- Holds a battery pack down and sideways inside a buoy that the sea jerks at 45 m/s².
- Datum: centre of the pack's underside, z up.
- Pack: 150 x 100 x 62 mm, 2.05 kg, soft-cased. A fuse, pulled by hand, stands 8.8 mm out of its +x end at y = 37, z = 45; its lead leaves the +y side at x = -60, z = 36. Both stay clear. Every contact goes through foam: 5 mm over the top, squeezed to 3.5, and 8 mm at the sides.
- Four posts at x ±42, y ±62, tops at z = 65.5, tapped M6.
- Iron block below, top face at z = 5.5; it must not be touched.
- Two cable clips with M4 screws at x -58, y ±63, on top.
- Load: 92 N from the pack, in any direction.
- Room: 190 x 160 mm, 30 mm above the posts.
- Damp air. 200 a year.

One bent sheet can do both jobs, so I laser-cut it from 3 mm 5052-H32, which bends well and stands damp air.

The top rests on the posts, and their height sets the foam's squeeze. Four skirts, each 60 mm wide, hang round the pack. They stand 166 and 116 mm apart inside, which leaves the 8 mm for foam on every side. They reach down 57 mm and stop 3 mm above the iron.

The worst case is the whole 92 N on one skirt, centred 31 mm below the top. The bending stress is 92 x 31 / (60 x 3² / 6) = 32 MPa, well inside the alloy's strength.

The long sides are notched 3 mm beyond each skirt so the bends do not tear. Beside the notches the corners run out to 146 mm and carry the 6.6 mm post holes. The clip holes are tapped M4 in the sheet, so there are no loose nuts over the battery.

CAD program (build123d, mm):

```python
"""Clamp plate. The underside is z = 0; four skirts hang down round the pack, to just above the ballast."""

from build123d import *

M4_D = 4
M6_CLEAR = 6.6
CLAMP_CLIPS = [(-58, 63), (-58, -63)]
BATTERY = (150, 100, 62)
FRAME_W = 5
PAD = (BATTERY[0] + 2 * FRAME_W, BATTERY[1] + 2 * FRAME_W)
POST_X = 42
POST_Y = 62
CLAMP, CLAMP_R = (PAD[0], 146, 3), 20
SKIRT_W, SKIRT_H, SKIRT_R, SKIRT_RELIEF = 60, 57, 3, 3
SKIRT_SPANS = [size + 2 * SKIRT_R for size in PAD]  # inside, along x and y
POSTS = [(x, y) for x in (-POST_X, POST_X) for y in (-POST_Y, POST_Y)]


def channel(width, height, thickness, radius):
    """The section of a bent U, standing on y = 0."""
    with BuildSketch() as section:
        with Locations((0, height)):
            RectangleRounded(width, 2 * height, radius + thickness)
            RectangleRounded(width - 2 * thickness, 2 * (height - thickness), radius, mode=Mode.SUBTRACT)
        Rectangle(width, height, align=(Align.CENTER, Align.MIN), mode=Mode.INTERSECT)
    return section.sketch


thickness = CLAMP[2]
ends, sides = (channel(span + 2 * thickness, SKIRT_H + thickness, thickness, SKIRT_R) for span in SKIRT_SPANS)
with BuildPart() as plate:
    with BuildSketch():
        RectangleRounded(CLAMP[0], CLAMP[1], CLAMP_R)
        with Locations((0, -CLAMP[1] / 2), (0, CLAMP[1] / 2)):
            Rectangle(SKIRT_W + 2 * SKIRT_RELIEF, CLAMP[1] - PAD[1], mode=Mode.SUBTRACT)
        with Locations(*POSTS):
            Circle(M6_CLEAR / 2, mode=Mode.SUBTRACT)
        with Locations(*CLAMP_CLIPS):
            Circle(M4_D / 2, mode=Mode.SUBTRACT)
    extrude(amount=thickness)
    extrude(Plane((0, 0, thickness), x_dir=(1, 0, 0), z_dir=(0, 1, 0)) * ends, amount=SKIRT_W / 2, both=True)
    extrude(Plane((0, 0, thickness), x_dir=(0, 1, 0), z_dir=(-1, 0, 0)) * sides, amount=SKIRT_W / 2, both=True)

result = plate.part
```
